Three cable conduits end at the back of a moving machine head. They need an anchor that stays put when the head's sheet cover is lifted off.

Datum: the head's centreline (x) and the top edge of its upright steel plate (z).
- The upright is 244 mm wide, with a notch 114 mm wide in its middle from z -58 up, and offers M5 threads at x ±110, z -48 and -10.
- M50 conduit glands sit at (82, 104), (82, 38) and (-68, 104). Each has a 62 mm flange outside and a lock nut 60 mm across flats inside.
- The cover is 248 mm wide and ends at z 148; its open back should be shut above the upright.
- Each conduit pulls with up to 50 N as the head moves.
- Hands reach here to plug cables.
- One per machine, 200 a year.

I make it one flat piece of S235, 3.04 mm thick, laser-cut. It screws to the upright and not to the cover, so the cover comes away and leaves the conduits in place.

The plate is 248 mm wide like the cover and runs from z -60 to 148. The lower 60 mm overlaps the upright for the four M5 screws; the rest stands free and shuts the back. At the upright's edge the three pulls give 50 × (104 + 38 + 104) = 12,300 N·mm, or 61 MPa across the 130 mm that rests on the upright beside its notch. A 1.9 mm sheet would see 157 MPa and flex about four times as much.

The gland holes are 50.5 mm. At 50 mm, the thread's own size, they would leave no play for the laser's scatter or for paint. Those on the right are 66 mm apart, which leaves 4 mm between their flanges. Their lock nuts are 69 mm across corners and would foul each other corner to corner. Tighten the lower one first, with a flat toward the upper; the upper then turns past it with 66 - 30 - 34.6 = 1.4 mm to spare, of which the play in the two holes can take 0.5 mm. Tumbling takes the edge off for the hands.

The model, in build123d:

```python
"""Gland plate. Here z counts from the floor: the upright's top edge is at z 1800, and its rear face at y 590."""

import itertools
from build123d import *

def both(size, middle=0):
    return (middle - size, middle + size)


SHEET = 1.9
T3 = 3.04
CLEARANCE = {3: 3.4, 4: 4.5, 5: 5.5, 6: 6.6, 8: 9, 10: 11, 12: 13.5}
COUNTERBORE = {5: 10, 6: 11, 8: 15, 10: 18, 12: 20}
GLAND_BORE = 44
HEAD_HALF = 122
HEAD_BACK = 590
HEAD_TOP = 1948
HEAD_GLANDS = ((82, 1904), (82, 1838), (-68, 1904))
GLAND_PLATE_LOW, GLAND_PLATE_HOLES = 1740, (110, (1752, 1790))
BACK = (0, 1, 0)
CUT, ON = Mode.SUBTRACT, (Align.CENTER, Align.CENTER, Align.MIN)


def grid(xs, ys, zs):
    return list(itertools.product(*[v if hasattr(v, "__iter__") else (v,) for v in (xs, ys, zs)]))


def pins(d, points, way, length, mode=Mode.ADD):
    with Locations(*[Plane(p, z_dir=way) for p in points]):
        Cylinder(d / 2, length, align=ON, mode=mode)


def bores(d, points, way, depth):
    pins(d, points, way, depth, CUT)


def clear(m, points, way, depth, sink=0):
    """Clearance holes for screws of size m, counterbored by sink."""
    bores(CLEARANCE[m], points, way, depth)
    if sink:
        bores(COUNTERBORE[m], points, way, sink)


def outline(*corners):
    """A sketch through corners (u, v) or (u, v, radius)."""
    with BuildSketch() as sketch:
        points = [c[:2] for c in corners]
        turn = sum(a[0] * b[1] - a[1] * b[0] for a, b in zip(points, points[1:] + points[:1]))
        Polygon(*(points if turn > 0 else points[::-1]), align=None)
        for u, v, radius in (c for c in corners if len(c) > 2 and c[2]):
            fillet(sketch.vertices().sort_by_distance((u, v, 0))[0], radius)
    return sketch.sketch


def oblong(us, vs, radius=0):
    return outline(*[(us[i], vs[k], radius) for i, k in ((0, 0), (1, 0), (1, 1), (0, 1))])


def prism(sketch, axis, ends, mode=Mode.ADD):
    """Extrudes a sketch between two values of an axis; the sketch's u and v are the other two axes."""
    low, high = sorted(ends)
    plane = {"x": Plane.YZ.offset(low), "y": Plane.XZ.offset(-high), "z": Plane.XY.offset(low)}[axis]
    extrude(sketch.moved(plane.location), amount=high - low, dir=plane.z_dir, mode=mode)


GLAND_PLATE_SCREWS = grid(both(GLAND_PLATE_HOLES[0]), HEAD_BACK, GLAND_PLATE_HOLES[1])

with BuildPart() as plate:  # it stays on the upright with the conduits when the cover is lifted off
    prism(oblong(both(HEAD_HALF + SHEET), (GLAND_PLATE_LOW, HEAD_TOP), 2), "y", (HEAD_BACK, HEAD_BACK + T3))
    bores(GLAND_BORE + 6.5, [(x, HEAD_BACK, z) for x, z in HEAD_GLANDS], BACK, T3)  # the M50 thread, with 0.5 of play
    clear(5, GLAND_PLATE_SCREWS, BACK, T3)

result = plate.part
```
